For a V-tailed drone, 6,000 a year, design the fixed left tail panel, which stands 38° above level and pulls off by hand for transport. Positions are stations behind the nose and distances from the root face, at mid-thickness unless stated. The fuselage offers two sockets for 3 mm carbon rods, 0.06 mm loose, at stations 527 and 583; a 6 × 2 mm magnet at 513; and a three-pin socket of 2.54 mm pitch at 573. Air load is 7.3 N, or 0.47 N m at the root. The panel carries a 9 g servo, 12.2 mm thick, with its shaft parallel to the hinge line at station 561.5, 2.6 mm below mid-thickness, and its lugs 19.5 mm out, and a control surface from 2 to 130 mm out, 24 mm deep, hinged along the top. The propeller turns behind station 659.

The rods decide how this panel is made. Shared by two 3 mm rods, 0.47 N m gives about 89 MPa, which is easy for carbon. But if both were moulded in, the foam's shrinkage of about 2 % over their 56 mm pitch would move them by 1.1 mm, and they would not enter the sockets. So the EPP is steam-moulded round the rear rod only, which reaches 132 mm out and stiffens the panel. The front hole, 42 mm deep, is drilled in a jig at the true pitch. Three small holes underneath are left by the pins that hold the rear rod in the mould.

The section is symmetrical and 15 mm thick at the root, so the servo lies flat in a pocket open below. It stands out of the underside by 1 to 3 mm, which keeps at least 2.4 mm of foam over its case and lugs. The plug sits in a recess in the root face, with a shoulder to take the push of mating, and a pocket behind it stores the slack lead.

The leading edge sweeps from station 478 to 574. The trailing edge reaches 645, ahead of the propeller.

CAD program (FreeCAD, mm):

```python
"""Left tail."""

import FreeCAD as App
import Part
from FreeCAD import Vector
from math import atan2, degrees, hypot, radians, tan

LINE_W, LINE_DEEP = 1.2, 0.3  # moulded panel lines
LEAD_IN, FLARE = 0.5, 1  # on what is plugged in, and on the mouths of slots in the foam
MAGNET_D = 6
MAGNET_T = 2
TE_T = 3
HINGE_GAP, HINGE_BEVEL, END_GAP = 1, 5.5, 1
TAPE_W = 14
TAPE_SINK = 0.1
TAIL_SWEEP = 10
TAIL_TE, TAIL_SPAN = 621, 137
TAIL = [(0, 478, TAIL_TE, 15), (TAIL_SPAN, 574, TAIL_TE + TAIL_SPAN * tan(radians(TAIL_SWEEP)), 9.5),
        (142, 578, 642, 9), (147, 592, 635, 7.5), (151, 610, 626, 4)]
TAIL_KNEE, TAIL_KNEE_T = 30, 8
FLAP_X, FLAP_CHORD = (2, 130), 24
TAIL_SERVO = (19.5, 561.5, -2.6)
STUB_D, STUB_IN, STUBS = 3, 27, [(527, 42), (583, 132)]  # station and reach of the stub spars
TAIL_MAGNET_Y = 513
TAIL_LINES = [[(128, 587), (128, 606)], [(44, 516), (44, 596)], [(132, 576), (134, 640)]]  # on both faces
TAIL_TOP_LINES, TAIL_UNDER_LINES = [[(8, 503), (128, 587)], [(30, 506), (30, 594)]], [[(8, 523), (24, 530), (38, 540), (128, 587)]]
TAIL_TROUGH = (36, 511, 558, 9, 1)  # under the tail, ahead of the servo's arm: span, from, to, width, depth
STUB_PINS, STUB_PIN_D = (62, 92, 122), 2  # holes of the pins that carry the rear stub in the mould
TAIL_PLUG_Y = 573
PIN_PITCH = 2.54
PLUG_SLOT, PLUG_ROOM = (6.6, 1.5), (4.5, 12)  # the slot for the header's solder ends, and the span of the pocket behind it
SERVO_L, SERVO_W, SERVO_UP, SERVO_DOWN, SERVO_AXIS = 22.8, 12.2, 6.8, 15.9, 6.1
SERVO_EARS = 32.3
SERVO_EAR_T = 2.5
SERVO_BOSS = 11.6
SERVO_BOSS_H = 4
ARM_Z = 13.5
ARM_T = 1.5


def between(a, b, at):
    """The value at a station on the straight line through two (station, value) points."""
    return a[1] + (b[1] - a[1]) * (at - a[0]) / (b[0] - a[0])


def block(x0, x1, y0, y1, z0, z1):
    return Part.makeBox(x1 - x0, y1 - y0, z1 - z0, Vector(x0, y0, z0))


def rod(a, b, d):
    way = Vector(*b) - Vector(*a)
    return Part.makeCylinder(d / 2, way.Length, Vector(*a), way)


def ruled(*outlines):
    return Part.makeLoft([Part.makePolygon([Vector(*p) for p in o], True) for o in outlines], True, True)


def frame(origin, x_dir, z_dir):
    """The placement with its x and z axes along two square directions."""
    return App.Placement(origin, App.Rotation(x_dir, z_dir.cross(x_dir), z_dir, "ZXY"))


def lead_in(x, y0, y1, z0, z1):
    """The flared mouth, at x, of a slot that runs outward."""
    corners = lambda x, d: [(x, y0 - d, z0 - d), (x, y1 + d, z0 - d), (x, y1 + d, z1 + d), (x, y0 - d, z1 + d)]
    return ruled(corners(x - FLARE, 2 * FLARE), corners(x + FLARE, 0))


def bands(lines, width, z0, z1):
    """Narrow bands along lines of points."""
    bars = []
    for line in lines:
        for a, b in zip(line, line[1:]):
            length = hypot(b[0] - a[0], b[1] - a[1]) + width / 2
            turn = App.Rotation(Vector(0, 0, 1), degrees(atan2(b[1] - a[1], b[0] - a[0])))
            place = App.Placement(Vector((a[0] + b[0]) / 2, (a[1] + b[1]) / 2, 0), turn)
            bars.append(block(-length / 2, length / 2, -width / 2, width / 2, z0, z1).transformed(place.toMatrix()))
    return bars[0].multiFuse(bars[1:]).removeSplitter()


def slot(x, y0, y1, width, z0, z1):
    """A round-ended slot along y."""
    r = width / 2
    a, b = Vector(x + r, y0 + r, z0), Vector(x + r, y1 - r, z0)
    c, d = Vector(x - r, y1 - r, z0), Vector(x - r, y0 + r, z0)
    outline = [Part.LineSegment(a, b), Part.Arc(b, Vector(x, y1, z0), c), Part.LineSegment(c, d), Part.Arc(d, Vector(x, y0, z0), a)]
    return Part.Face(Part.Wire([e.toShape() for e in outline])).extrude(Vector(0, 0, z1 - z0))


def panel_lines(skin, bars, way, deep=LINE_DEEP):
    """The tool that sinks bars into a skin, from the side that way points to."""
    return bars.cut(skin.translated(Vector(0, 0, -way * deep))).Solids


def foil_side(x, nose, crest, knee, tail):
    """One side of a section as (y, z): a round nose, a crest and a straight run from the knee to the tail."""
    run, rise, fall = crest[0] - nose[0], crest[1] - nose[1], (knee[0] - crest[0]) / 3
    slope = (tail[1] - knee[1]) / (tail[0] - knee[0])
    curves = [[nose, (nose[0], nose[1] + 0.5 * rise), (nose[0] + 0.4 * run, crest[1]), crest],
              [crest, (crest[0] + fall, crest[1]), (knee[0] - fall, knee[1] - fall * slope), knee]]
    edges = []
    for poles in curves:
        curve = Part.BezierCurve()
        curve.setPoles([Vector(x, *p) for p in poles])
        edges.append(curve.toShape())
    return edges + [Part.makeLine(Vector(x, *knee), Vector(x, *tail))]


def foil(top, under):
    end = Part.makeLine(top[-1].Vertexes[-1].Point, under[-1].Vertexes[-1].Point)
    return Part.Wire([*top, end, *reversed(under)])


def tail_edge(x):
    return TAIL_TE + x * tan(radians(TAIL_SWEEP))


def tail_top(x, y):
    return between((tail_edge(x), TE_T / 2), (tail_edge(x) - TAIL_KNEE, TAIL_KNEE_T / 2), y)


class Flap:
    """A control surface: its ends, hinge line and two faces, in its panel's frame."""

    def __init__(self, ends, hinge, top, under):
        self.ends, self.hinge, self.top, self.under = ends, hinge, top, under
        self.a, self.b = (Vector(x, hinge(x), top(x, hinge(x)) - TAPE_SINK) for x in ends)
        self.length = (self.b - self.a).Length
        self.axis = (self.b - self.a) * (1 / self.length)

    def face(self, height, at):
        """A plane at a point of one face, with x along the hinge and z up."""
        step = self.hinge(at.x + 1) - self.hinge(at.x)
        along = Vector(1, step, height(at.x + 1, at.y + step) - height(at.x, at.y))
        back = Vector(0, 1, height(at.x, at.y + 1) - height(at.x, at.y))
        return frame(at, along, along.cross(back))

    def tape_seat(self):
        plane = self.face(self.top, (self.a + self.b) * 0.5)
        seat = block(-self.length / 2 - 2, self.length / 2 + 2, -TAPE_W / 2, TAPE_W / 2, 0, 3)
        return seat.transformed(plane.toMatrix())

    def cut_out(self, inner_gap):
        """What the panel loses to it, with the V-groove under the hinge."""
        outlines = []
        for x in (self.ends[0] - inner_gap, self.ends[1] + END_GAP):
            front, chin = self.hinge(x) - HINGE_GAP / 2, self.hinge(x) - HINGE_BEVEL
            high, low = self.top(x, front), self.under(x, chin)
            outlines.append([(x, front, high + 3), (x, front, high - 1), (x, chin - 0.5, low - 0.5), (x, chin - 0.5, low - 3), (x, front + 60, low - 3), (x, front + 60, high + 3)])
        return ruled(*outlines)


RUDDERVATOR = Flap(FLAP_X, lambda x: tail_edge(x) - FLAP_CHORD, tail_top, lambda x, y: -tail_top(x, y))
TAIL_SERVO_PLANE = frame(Vector(*TAIL_SERVO), Vector(0, 0, 1).cross(RUDDERVATOR.axis), RUDDERVATOR.axis)


def servo_pocket(plane):
    """Open downward; y is up in the servo's frame."""
    front, rear, ear = SERVO_AXIS - SERVO_L, SERVO_AXIS, (SERVO_EARS - SERVO_L) / 2
    low, high = -SERVO_W, SERVO_W / 2
    return [cut.transformed(plane.toMatrix()) for cut in (
        block(front, rear, low, high, -SERVO_DOWN, SERVO_UP), block(front - ear, rear + ear, low, high, 0, SERVO_EAR_T),
        block(-SERVO_BOSS + 1, rear, low, high, 0, SERVO_UP + SERVO_BOSS_H + 0.5), block(-6, 6, low, 4.5, 0, ARM_Z + ARM_T + 3))]


def tail_section(x, edge, rear, thick):
    knee = (rear - TAIL_KNEE, TAIL_KNEE_T / 2) if x <= TAIL_SPAN else (rear - 0.4 * (rear - edge), (TE_T + 0.75 * (thick - TE_T)) / 2)
    crest = edge + 0.55 * (knee[0] - edge)
    return foil(*(foil_side(x, (edge, 0), (crest, way * thick / 2), (knee[0], way * knee[1]), (rear, way * TE_T / 2)) for way in (1, -1)))


def tail_stubs():
    return [((-STUB_IN, y, 0), (reach, y, 0), STUB_D) for y, reach in STUBS]


def plug_seat():
    """The plug is let into a tail's root and glued all round; the shoulder round the slot takes the push of mating."""
    outline = lambda wide, high: (TAIL_PLUG_Y - wide / 2, TAIL_PLUG_Y + wide / 2, -high / 2, high / 2)
    body = outline(3 * PIN_PITCH, PIN_PITCH)
    return [lead_in(LEAD_IN - FLARE, *body), block(-1, PIN_PITCH, *body), block(-1, PLUG_ROOM[0], *outline(*PLUG_SLOT))]


def plug_pocket():
    """For the servo's lead, open downward. The lead is drawn out through the plug's seat to be soldered, and its slack is folded in here."""
    return block(*PLUG_ROOM, TAIL_PLUG_Y - 3.5 * PIN_PITCH, TAIL_PLUG_Y + 1.5 * PIN_PITCH, -12, PIN_PITCH / 2)


def tail_body():
    skin = Part.makeLoft([tail_section(*row) for row in TAIL], True, True)
    span, y0, y1, wide, deep = TAIL_TROUGH
    tail = skin.cut(panel_lines(skin, bands(TAIL_LINES + TAIL_TOP_LINES, LINE_W, 1, 13), 1))
    tail = tail.cut(panel_lines(skin, bands(TAIL_LINES + TAIL_UNDER_LINES, LINE_W, -13, -1), -1))
    tail = tail.cut(panel_lines(skin, slot(span, y0, y1, wide, -13, -1), -1, deep))
    tail = tail.cut([rod(*tail_stubs()[1]), *(rod((x, STUBS[1][0], -12), (x, STUBS[1][0], 0), STUB_PIN_D) for x in STUB_PINS)])
    tape_seat = RUDDERVATOR.tape_seat().common(block(-1, FLAP_X[1] + END_GAP, 0, 700, 0, 20))
    tail = tail.cut([RUDDERVATOR.cut_out(FLAP_X[0] + 1), tape_seat])
    return tail.cut([*servo_pocket(TAIL_SERVO_PLANE), *plug_seat(), plug_pocket(), rod((-1, TAIL_MAGNET_Y, 0), (MAGNET_T, TAIL_MAGNET_Y, 0), MAGNET_D)])


def make_left_tail():
    return tail_body().cut(rod(*tail_stubs()[0])).removeSplitter()


result = make_left_tail()
Part.show(result)
```
